The left upper arm is closed by two halves. You design the one facing the body. With the arm hanging, the origin is on its long axis, level with the shoulder's centre: x forward, y away from the body, z up, mm.

The other half meets yours at y=0. Its outline there runs from z=-30 down and is 68 to 73 deep in x. Four frame posts, 7 across, end at y=-27.5, at x=±19, z=-45 and -61. They have pilot holes for 2.2 × 9.5 thread-forming screws.

The elbow's axis runs along y at z=-113. The forearm bends 110° forward. Within y=±28 it sweeps all that lies in front of and below the line (x,z) (50,-56), (20,-68), (-20,-100), (-30,-120). In front of x=28 it is wider. Its heel also swings behind that line, up to 32 from the elbow's axis.

The elbow drive's plug sits behind, centred at z=-97, and its lead comes in from behind at about z=-45. The belly comes as near as y=-48. Five a year.

The forearm's sweep shapes the lower half. A mouth 28.5 mm to each side follows the given line, and in front of x=28 the cut goes right through. What remains beside the elbow is a tongue, 26 mm wide, which reaches z=-136 and covers the joint from the body side. It has a 12 mm hole on the axis, and a scallop behind it.

Where these cuts meet the curved wall at a slant, the edges are trimmed to a land so that they form cleanly. Half of a 36 mm window is cut out behind, and leaves the drive's plug in reach.

The shell is 33 mm deep at most from the joint face, well clear of the belly, with a 3 mm wall. Flat seats rest on the four posts, with 2 mm of plastic under each sunk screw head. A gap of 0.3 mm is left to the other half.

It is PA12, sintered with the show face down.

The model, in build123d:

```python
"""Left inner arm cover."""

import functools
import math
from bisect import bisect
from itertools import accumulate
from build123d import *

SIDES = (1, -1)
GAP = 0.3  # between printed pieces
GLUE = 0.1  # bond line
CLEAR = {2: 2.3, 2.2: 2.5, 2.5: 2.9, 2.9: 3.2, 3: 3.4, 5: 5.5}  # clearance holes
HEAD_ROOM = {2: 4.4, 2.2: 4.8, 2.5: 5.1, 2.9: 6.1, 3: 6.3}  # counterbores
TAP_GRIP = 2
ARM_TOP = 30
ELBOW = 113
ARM_WALL = 3
ARM_ROWS = [(ARM_TOP, 32, 34, 3.8), (70, 33, 36, 4), (110, 33, 36.5, 4), (130, 33, 36, 3.8), (145, 32, 34, 3.4)]  # down, half width, half depth, fullness
ARM_SCREW_X, ARM_SCREW_Z, ARM_POST, ARM_POST_D = 19, (45, 61), 27.5, 7
ELBOW_EYE, ARM_MOUTH = 12, 28.5
ARM_LIP = 28  # beside the mouth each cover ends in a land, so far forward
ARM_SWING = [(50, -56), (20, -68), (-20, -100), (-30, -120), (-31, -150), (50, -150)]
ARM_END = 109
INNER_TONGUE = (14, 23)
ARM_SCALLOP = (-31.5, -12, 104)  # behind the inner tongue: from, to, top
ARM_HEM = [(0, -109), (8, -116), (19, -139), (40, -139)]  # the inner cover's lower edge, from behind
SPUR_HEM = [(30, -106), (25, -113), (22, -142)]  # the land along the scallop's rear edge, from behind
ARM_REAR_WINDOW = (18, 37, 100)  # half width, from, to
UP = (Align.CENTER, Align.CENTER, Align.MIN)
X, Y, Z = Vector(1, 0, 0), Vector(0, 1, 0), Vector(0, 0, 1)
HANGING = Plane((0, 0, 0), x_dir=-Z, z_dir=X)  # lofts that run down a limb
FAR = 400


def facing(at, way, x_dir=None):
    """A place whose z points along way: for a screw, out of the work."""
    return Location(Plane(at, x_dir=x_dir, z_dir=way))


COVER_SCREWS = {s: [facing((i * ARM_SCREW_X, s * (ARM_POST + TAP_GRIP), -z), s * Y) for i in SIDES for z in ARM_SCREW_Z] for s in SIDES}


def block(xs, ys, zs, mode=Mode.ADD):
    """A box between two values on each axis."""
    with Locations((sum(xs) / 2, sum(ys) / 2, sum(zs) / 2)):
        return Box(*(abs(b - a) for a, b in (xs, ys, zs)), mode=mode)


def round_between(places, d, low, high, mode=Mode.ADD):
    """A boss or a hole at each place, from low to high along its z."""
    with Locations(*[place * Pos(0, 0, low) for place in places]):
        Cylinder(d / 2, high - low, align=UP, mode=mode)


def turned(profile):
    """A solid of revolution about z, from (radius, z) corners."""
    return Solid.revolve(Face(Wire.make_polygon([(r, 0, z) for r, z in profile])), 360, Axis.Z)


def bore(places, profile, mode=Mode.SUBTRACT):
    """A stepped hole at each place, from (diameter, z) corners."""
    tool = turned([(0, profile[0][1]), *((d / 2, z) for d, z in profile), (0, profile[-1][1])])
    add([place * tool for place in places], mode=mode)


def screw_holes(places, size, grip, above=0):
    """Clearance holes under the heads at places, with a counterbore that reaches so far above them."""
    head = [(HEAD_ROOM[size], 0), (HEAD_ROOM[size], above)] if above else []
    bore(places, [(CLEAR[size], -grip - GLUE), (CLEAR[size], 0), *head])


def section(x, y0, y1, z0, z1, n, mid):
    """The outline across X at x: y0 to y1 wide at height mid, z0 to z1 high. n (above, below): 2 an ellipse, 6 nearly square."""
    y, half, edges = (y0 + y1) / 2, (y1 - y0) / 2, []
    for high, power in zip((z1 - mid, z0 - mid), n):
        turns = [k * math.pi / 400 for k in range(401)]
        rise = [abs(math.sin(t)) ** (2 / power) if 0 < k < 400 else 0 for k, t in enumerate(turns)]
        fine = [Vector(x, y + half * math.copysign(abs(math.cos(t)) ** (2 / power), math.cos(t)), mid + high * r) for t, r in zip(turns, rise)]
        run = [0, *accumulate((b - a).length for a, b in zip(fine, fine[1:]))]
        spots = [(bisect(run, s := run[-1] * k / 12) - 1, s) for k in range(1, 12)]
        points = [fine[0], *(fine[i] + (fine[i + 1] - fine[i]) * ((s - run[i]) / (run[i + 1] - run[i])) for i, s in spots), fine[-1]]
        ways = [Vector(0, 0, way * high).normalized() * (run[-1] / 12) for way in (1, -1)]
        edges.append(Edge.make_spline(points, ways, parameters=list(range(13)), scale=False))
    return Wire(edges)


def even(rows, count):
    """Rows at even steps, on curves that pass through the given ones and never overshoot them."""
    flat = [(*r[:5], *(r[5] if isinstance(r[5], tuple) else (r[5], r[5])), r[6]) for r in rows]
    steps = [math.hypot(b[0] - a[0], max(abs(v - u) for u, v in zip(a[1:5], b[1:5]))) for a, b in zip(flat, flat[1:])]
    rates = [[(v - u) / h for u, v in zip(a, b)] for a, b, h in zip(flat, flat[1:], steps)]
    slopes = [rates[0], *([2 * p * q / (p + q) if p * q > 0 else 0 for p, q in zip(a, b)] for a, b in zip(rates, rates[1:])), rates[-1]]
    out = []
    for i in range(count):
        s, k = i * sum(steps) / (count - 1), 0
        while k < len(steps) - 1 and s > steps[k]:
            s, k = s - steps[k], k + 1
        t, h = s / steps[k], steps[k]
        r = [(1 + 2 * t) * (1 - t) ** 2 * a + t * (1 - t) ** 2 * h * p + t * t * (3 - 2 * t) * b + t * t * (t - 1) * h * q
             for a, b, p, q in zip(flat[k], flat[k + 1], slopes[k], slopes[k + 1])]
        out.append((*r[:5], (r[5], r[6]), r[7]))
    return out


def body(rows, at, count, wall=0.0, past=1.0):
    """A smooth solid through rows (x, y0, y1, z0, z1, n, mid).
    With wall: the same, so much smaller all round (larger, if negative); its ends run past the first and last row."""
    rows, moved = even(rows, count), []
    for k, r in enumerate(rows):
        a, b = rows[max(k - 1, 0)], rows[min(k + 1, count - 1)]
        leans = [math.atan2((b[i] - a[i]) * (-1) ** i, b[0] - a[0]) for i in range(1, 5)]
        lean = (max(leans) + min(leans)) / 2
        inward = [wall * (1 - math.sin(v) * math.sin(lean)) / max(math.cos(v), 0.2) for v in leans]
        moved.append((r[0] + wall * math.sin(lean), *(r[i] - inward[i - 1] * (-1) ** i for i in range(1, 5)), *r[5:]))
    for k, way in ((0, -1), (-1, 1)):
        if wall and past:
            moved[k] = (rows[k][0] + way * past, *moved[k][1:])
    return Solid.make_loft([at * section(*r) for r in moved])


@functools.cache
def sleeve(wall=0.0):
    return body([(s, -half, half, -deep, deep, n, 1) for s, half, deep, n in ARM_ROWS], HANGING, 10, wall)


def half_sleeve():
    """The +y half of the upper arm's sleeve, before its lower end is shaped."""
    with BuildPart() as room:
        add(sleeve(ARM_WALL))
        round_between(COVER_SCREWS[1], ARM_POST_D + 2, -TAP_GRIP, 10, Mode.SUBTRACT)
    with BuildPart() as cover:
        add(sleeve())
        block((-FAR, FAR), (GAP / 2, FAR), (-FAR, 0), Mode.INTERSECT)
        add(room.part, mode=Mode.SUBTRACT)
        with BuildSketch(Plane.XZ):  # the forearm swings here
            Polygon(*ARM_SWING, align=None)
        extrude(amount=ARM_MOUTH, both=True, mode=Mode.SUBTRACT)
        with BuildSketch(Plane.XZ):
            Polygon(*ARM_SWING, align=None)
            with Locations((ARM_LIP, 0)):
                Rectangle(FAR, FAR, align=(Align.MIN, Align.MAX), mode=Mode.INTERSECT)
        extrude(amount=FAR, both=True, mode=Mode.SUBTRACT)
        round_between([facing((0, 0, -ELBOW), Y)], ELBOW_EYE, 0, FAR, Mode.SUBTRACT)
        with BuildSketch(Plane.YZ):  # the elbow servo's socket shows behind
            with Locations((0, -ARM_REAR_WINDOW[1])):
                RectangleRounded(2 * ARM_REAR_WINDOW[0], ARM_REAR_WINDOW[2] - ARM_REAR_WINDOW[1], 4, align=(Align.CENTER, Align.MAX))
        extrude(amount=-FAR, mode=Mode.SUBTRACT)
        round_between(COVER_SCREWS[1], ARM_POST_D + 2 * GAP, -2 * TAP_GRIP, -TAP_GRIP, Mode.SUBTRACT)  # flat seats on the frame's posts
        screw_holes(COVER_SCREWS[1], 2.2, TAP_GRIP, 10)
    return cover.part


def tongue_cut(half_axes, back):
    """What is cut off a cover's lower end to leave a tongue round the elbow."""
    with BuildSketch(Plane.XZ) as end:
        with Locations((back, -ARM_END)):
            Rectangle(FAR, FAR, align=(Align.MIN, Align.MAX))
        with Locations((0, -ELBOW)):
            Ellipse(*half_axes, mode=Mode.SUBTRACT)
        fillet(end.vertices().group_by(Axis.Y)[-1].filter_by(lambda v: 0 < v.X < ARM_MOUTH), 2)
    return end.sketch


def make_right_inner_arm_cover():
    back, front, top = ARM_SCALLOP
    half, end = half_sleeve(), tongue_cut(INNER_TONGUE, front - 4)
    with BuildPart() as cover:
        add(half)
        extrude(end, amount=FAR, both=True, mode=Mode.SUBTRACT)
        with BuildSketch(Plane.XZ):
            with Locations((back, -top)):
                SlotOverall(FAR / 4, front - back, rotation=90, align=(Align.MAX, Align.MAX))
        extrude(amount=FAR, both=True, mode=Mode.SUBTRACT)
        with BuildSketch(Plane.YZ):
            Polygon(*ARM_HEM, (ARM_HEM[-1][0], -FAR), (0, -FAR), align=None)
        extrude(amount=FAR, both=True, mode=Mode.SUBTRACT)
        with BuildSketch(Plane.YZ.offset((back + front) / 2)):
            Polygon(*SPUR_HEM, (SPUR_HEM[0][0], SPUR_HEM[-1][1]), align=None)
        extrude(amount=FAR, dir=-X, mode=Mode.SUBTRACT)
    return cover.part


part = make_right_inner_arm_cover()
plane = Plane.XZ

with BuildPart() as other:
    add(part.mirror(plane))

result = other.part
```
